Close the left side of a control cabinet and let its cooling air in. Heights are from the floor, widths from the panel's vertical centreline.

The panel fills 597 mm between the front and back sheets, from 115 to 678.5 mm high, and joins a welded frame of mild steel. The frame's uprights cover everything beyond 258.5 mm either side. Its rails cover everything below 155 and above 626.5. A 140 mm fan on the opposite wall blows out, centred at 286 high.

Three operating devices for standard 22 mm holes go here: stop button (head 40 across), main switch and reset. A standing person must reach them, and their M22 lock nuts are 27 across flats. Fingers must not get in. Dry hall, sixty a year.

The panel carries little, so 1.5 mm DC01 sheet is enough. It welds to the frame and is coated with it. Everything in it is a through-cut, so one laser program makes it with no bends.

The air inlet is eleven slots inside a 138 mm circle, centred at 286 mm straight across from the fan. Each slot is 6.5 mm high, which stops a 12 mm test finger. At 12 mm pitch, webs of 5.5 mm remain between them. The open area is about 76 cm².

The three device holes are 22.5 mm, in a row 600 mm above the floor. That is close under the top of the frame: a lock nut's corners reach 615.6, and the top rail begins at 626.5. They are 80 mm apart, so a hand can strike the 40 mm stop button without touching the main switch.

The model, in CadQuery:

```python
"""Left panel, drawn flat: x runs from its centreline toward the cabinet's back, y is the height above the floor, and the outer face lies on z = 0."""

import math
import cadquery as cq

CAB_D = 600
CAB_BOTTOM = 115
DECK = 680
SHEET = 1.5
PANEL_H = DECK - SHEET - CAB_BOTTOM
FAN_Z = 286
GRILLE_D, GRILLE_SLOT, GRILLE_PITCH = 134, 6.5, 12
STOP_BUTTON, MAIN_SWITCH, RESET_BUTTON, PANEL_HOLE = (-200, 600), (-120, 600), (-40, 600), 22.5  # x, y of each device, and their hole


def side_sheet():
    sheet = cq.Workplane("XY", origin=(0, CAB_BOTTOM, 0)).box(
        CAB_D - 2 * SHEET, PANEL_H, SHEET, centered=(True, False, False)
    )
    for k in range(-5, 6):
        length = round(math.sqrt(GRILLE_D ** 2 - (2 * k * GRILLE_PITCH) ** 2))
        slot = (
            cq.Workplane("XY", origin=(0, FAN_Z + k * GRILLE_PITCH, 0))
            .slot2D(length, GRILLE_SLOT)
            .extrude(SHEET)
        )
        sheet = sheet.cut(slot)
    return sheet


panel = side_sheet()  # air inlet
panel = (
    panel.faces(">Z")
    .workplane(origin=(0, 0, SHEET))
    .pushPoints([STOP_BUTTON, MAIN_SWITCH, RESET_BUTTON])
    .hole(PANEL_HOLE)
)

result = panel
```
